Our bioreactor's headplate has four spare ports, and each needs a plug that keeps the culture sterile.

Depths are from the plate's top face. The port is tapped M12 × 1 to 13 mm. An 11 mm bore goes on to a flat floor at 16 mm, and a 6.3 mm hole leads through the last 2 mm into the vessel. The seal is a 5.5 × 2 mm silicone O-ring on that floor, squeezed 20%. It should go in and come out with the plug, and the thread must stay outside the seal.

The vessel may reach 0.5 bar. The plug meets culture vapour and splashes, steam at 121 °C, detergent and 70% ethanol. It is tightened with a spanner, and other fittings leave 11 mm free round the port's axis. Quantity: 800 a year.

The plug must squeeze its O-ring by the same amount whoever tightens it. Pressure hardly matters: 0.05 MPa on a 10 mm circle is 4 N. It touches the sterile space, so it is turned from 316L hexagon bar.

The hexagon seats on the plate. The plug's 10.6 mm nose then stops 14.4 mm down, 1.6 mm above the port's floor, which squeezes the 2 mm cord 20%.

Under the nose a 6 mm spigot carries the O-ring, whose 5.5 mm bore grips it, so the ring comes out with the plug. The spigot nearly fills the 6.3 mm hole and ends level with the plate's underside, so only a narrow gap is left there. Its tip narrows to 5 mm to find the hole.

The M12 thread runs from 2 to 10 mm down, with a relief above it that lets the hexagon seat flat. The hexagon is 14 mm across flats and 7 mm high, and its corners stay within 8.1 mm of the axis. A 12 mm collar stands on top.

The model, in build123d:

```python
"""Blind plug."""

from collections import namedtuple
from build123d import *

LID_T = 18
SQUEEZED, PORT_LEAD = 0.8, (0.5, 1.4)  # the O-ring lies on the port's floor
Port = namedtuple("Port", "d pitch core tube hole cord relief length depth tap", defaults=(16, 13))
M12 = Port(12, 1, 11, 6, 6.3, 2, 2, 10)
Gland = namedtuple("Gland", "port af hex_h collar_d height")
PLUG = Gland(M12, 14, 7, 12, 12)


def half(*points):
    """Half section of a round piece, as (radius, height)."""
    with BuildSketch(Plane.XZ) as section:
        with BuildLine():
            Polyline(*points, close=True)
        make_face()
    return section.sketch


def solid(*profile):
    """Half section inside a profile that runs from one end to the other."""
    return half((0, profile[0][1]), *profile, (0, profile[-1][1]))


def hexagon(af, z=0):
    with BuildSketch(Plane.XY.offset(z)) as section:
        RegularPolygon(af / 2, 6, major_radius=False)
    return section.sketch


def root(port):
    return port.d / 2 - 0.65 * port.pitch - 0.05


def nose(port):
    return SQUEEZED * port.cord - port.depth


def foot(port, spigot=True):
    """Profile of what screws into a port: a coned spigot that carries the O-ring, a nose that squeezes it, the thread and its relief."""
    r, stem = root(port), port.tube / 2
    tip = [(stem - PORT_LEAD[0], -LID_T), (stem, PORT_LEAD[1] - LID_T), (stem, nose(port))] if spigot else []
    return [*tip, (r, nose(port)), (r, -port.length), (port.d / 2, port.d / 2 - r - port.length), (port.d / 2, -port.relief), (r, -port.relief), (r, 0)]


def crown(fitting):
    """Profile above the plate of a fitting turned from hexagon bar."""
    corner, collar = 0.58 * fitting.af, fitting.collar_d / 2
    return [(corner, 0), (corner, fitting.hex_h - 0.7), (fitting.af / 2, fitting.hex_h), (collar, fitting.hex_h), (collar, fitting.height - 0.5), (collar - 0.5, fitting.height)]


fitting = PLUG
profile = foot(M12) + crown(PLUG)
bore = 0

with BuildPart() as part:
    revolve(solid(*profile))
    with BuildSketch():
        Circle(fitting.af)
        add(hexagon(fitting.af), mode=Mode.SUBTRACT)
    extrude(amount=fitting.hex_h, mode=Mode.SUBTRACT)
    if bore:
        Hole(bore / 2)

result = part.part
```
